This is the wall of an electrical cabinet for a machine tool: both sides and the back. Datum: middle of the lower front edge; y runs back, z up.

- Floor and roof plates are 1,120 x 445 mm, 2 mm thick, with outer faces at z = 0 and 1,190. Both get welded on.
- Two doors close the front. Their seals need a frame at the sides, reaching 28 mm in.
- The back carries about 80 kg of equipment on four welded spacers.
- Left side: a fan in a 140 mm square hole at y 230, z 960; a 40 mm isolator bush at y 330, z 170, with four M5 screws 90 mm apart both ways.
- Right side: a 135 mm cable port at y 245, z 205; a breaker on two M5 screws at y 245, z 650 and 710.
- Oily workshop air; 12 a year.

Sides, back and door frame can all come from one sheet, and then no vertical seam is left to leak or distort. I laser cut it from 2 mm DC01 and make four bends: two at the back corners, and two that turn the front edges in as 28 mm lips. The lips give the door seals a face and stiffen the open front.

Outside it measures 1,120 by 445 mm. Its height is 1,186 mm, from z = 2 to 1,188, so it stands between floor and roof and is welded to both.

All openings are cut in the flat, before bending. The bush hole is 40.5 mm for a free fit, and the M5 holes are 5.5 mm. The back stays whole, as the spacers are simply welded on. Powder coating follows the welding, so the seams are covered too.

CAD program (build123d, mm):

```python
"""Cabinet shell."""

from math import acos, sin, tan
from typing import NamedTuple
from build123d import *

SHEET = 2
CABINET_HALF = 560
CABINET_DEPTH = 445
CABINET_HEIGHT = 1190
CABINET_LIP = 28
BAY_PORT_D = 135
CUT = Mode.SUBTRACT
UP = (Align.CENTER, Align.CENTER, Align.MIN)
DOWN = (Align.CENTER, Align.CENTER, Align.MAX)
WAYS = {"+z": (0, 0, 0), "-z": (180, 0, 0), "+x": (0, 90, 0), "-x": (0, -90, 0), "+y": (-90, 0, 0), "-y": (90, 0, 0)}
METRIC = {4: (0.7, 4.5, 7, 8, 3), 5: (0.8, 5.5, 8.5, 10, 4), 6: (1, 6.6, 10, 11, 5), 8: (1.25, 9, 13, 15, 6), 10: (1.5, 11, 16, 18, 8),
          12: (1.75, 13.5, 18, 20, 10), 16: (2, 17.5, 24, 26, 14), 20: (2.5, 22, 30, 33, 17), 24: (3, 26, 36, 40, 19)}


def on(way, x=0, y=0, z=0, turn=0):
    """A place whose own z axis points that way, turned about it."""
    return Pos(x, y, z) * Rot(*WAYS[way]) * Rot(0, 0, turn)


def both(half, about=0):
    return (about - half, about + half)


def mid(span):
    return (span[0] + span[1]) / 2


def long(span):
    return abs(span[1] - span[0])


def grid(us, vs):
    return [(u, v) for u in us for v in vs]


def path(points, radii, closed=True):
    """Straight lines through the points, with an arc at each corner that has a radius."""
    points, stations = [Vector(p) for p in points], []
    for k, (p, r) in enumerate(zip(points, radii)):
        if not r:
            stations.append([p])
            continue
        a, b = (points[k - 1] - p).normalized(), (points[(k + 1) % len(points)] - p).normalized()
        half = acos(a.dot(b)) / 2
        stations.append([p + a * (r / tan(half)), p + (a + b).normalized() * (r / sin(half) - r), p + b * (r / tan(half))])
    edges = []
    for k, here in enumerate(stations):
        if len(here) == 3:
            edges.append(Edge.make_three_point_arc(*here))
        if closed or k < len(stations) - 1:
            edges.append(Edge.make_line(here[-1], stations[(k + 1) % len(stations)][0]))
    return Wire(edges)


def spot(axis, u, v, w):
    """The point at w along an axis; u and v are the other two of x, y, z, in that order."""
    return {"x": (w, u, v), "y": (u, w, v), "z": (u, v, w)}[axis]


def sketch(axis, outline, at=0):
    """A face square to an axis, from corners (u, v) or (u, v, radius)."""
    return Face(path([spot(axis, p[0], p[1], at) for p in outline], [p[2] if len(p) > 2 else 0 for p in outline]))


def prism(axis, outline, span, mode=Mode.ADD):
    extrude(sketch(axis, outline, min(span)), long(span), dir=spot(axis, 0, 0, 1), mode=mode)


def block(xs, ys, zs, mode=Mode.ADD):
    with Locations((mid(xs), mid(ys), mid(zs))):
        Box(long(xs), long(ys), long(zs), mode=mode)


def boss(axis, d, span, *centres, mode=Mode.ADD):
    with Locations(*[on("+" + axis, *spot(axis, u, v, mid(span))) for u, v in centres or [(0, 0)]]):
        Cylinder(d / 2, long(span), mode=mode)


def bore(axis, d, span, *centres):
    boss(axis, d, span, *centres, mode=CUT)


def folded(line, t=SHEET, r=0):
    """The section of a sheet bent along a line of corners; the metal lies to its left, the inner radius is r, or else t."""
    points, r = [Vector(*p) for p in line], r or t
    normals = [Vector(a.Y - b.Y, b.X - a.X).normalized() for a, b in zip(points, points[1:])]
    right, left = [], []
    for p, a, b in zip(points, [normals[0], *normals], [*normals, normals[-1]]):
        q, turn = p + (a + b) * (t / (1 + a.dot(b))), a.cross(b).Z
        radii = (0, 0) if abs(turn) < 1e-9 else (r + t, r) if turn > 0 else (r, r + t)
        right.append((p.X, p.Y, radii[0]))
        left.append((q.X, q.Y, radii[1]))
    return right + left[::-1]


class Screws(NamedTuple):
    """A pattern of socket screws: thread, length, what they pass before the thread, and the depth of their counterbores."""
    d: int
    length: int
    grip: float
    places: list
    sunk: float = 0

    @property
    def wall(self):
        return self.grip + self.sunk


def pattern(way, face, points, about=(0, 0)):
    """Places for screws whose heads look that way and bear on the plane at face."""
    return [on(way, *spot(way[1], about[0] + u, about[1] + v, face)) for u, v in points]


def within(frames, screws):
    return [frame * p for frame in frames for p in screws.places]


def drill(screws, frame=Location()):
    """Clearance holes in the piece that stands at frame."""
    with Locations(*within([frame.inverse()], screws)):
        Cylinder(METRIC[screws.d][1] / 2, screws.grip, align=DOWN, mode=CUT)
        if screws.sunk:
            Cylinder(METRIC[screws.d][3] / 2, screws.sunk, align=UP, mode=CUT)


BREAKER_AT = (245, 680)
FAN_AT = (230, 960)
BAY_PORT = (245, 205)
ISOLATOR_AT = (330, 170)
ISOLATOR_BUSH = 40


def cabinet_wrap(zs, t=SHEET):
    half, lip = CABINET_HALF, CABINET_LIP
    prism("z", folded([(half - lip, 0), (half, 0), (half, CABINET_DEPTH), (-half, CABINET_DEPTH), (-half, 0), (lip - half, 0)], t), zs)


BREAKER_SCREWS = Screws(5, 20, SHEET, pattern("+x", CABINET_HALF, grid([BREAKER_AT[0]], both(30, BREAKER_AT[1]))))
ISOLATOR_SCREWS = Screws(5, 20, SHEET, pattern("+x", SHEET - CABINET_HALF, grid(both(45), both(45)), ISOLATOR_AT))

with BuildPart() as p:
    cabinet_wrap((SHEET, CABINET_HEIGHT - SHEET))
    block((-CABINET_HALF, SHEET - CABINET_HALF), both(70, FAN_AT[0]), both(70, FAN_AT[1]), CUT)
    bore("x", BAY_PORT_D, (CABINET_HALF - SHEET, CABINET_HALF), BAY_PORT)
    bore("x", ISOLATOR_BUSH + 0.5, (-CABINET_HALF, SHEET - CABINET_HALF), ISOLATOR_AT)
    drill(ISOLATOR_SCREWS)
    drill(BREAKER_SCREWS)

result = p.part
```
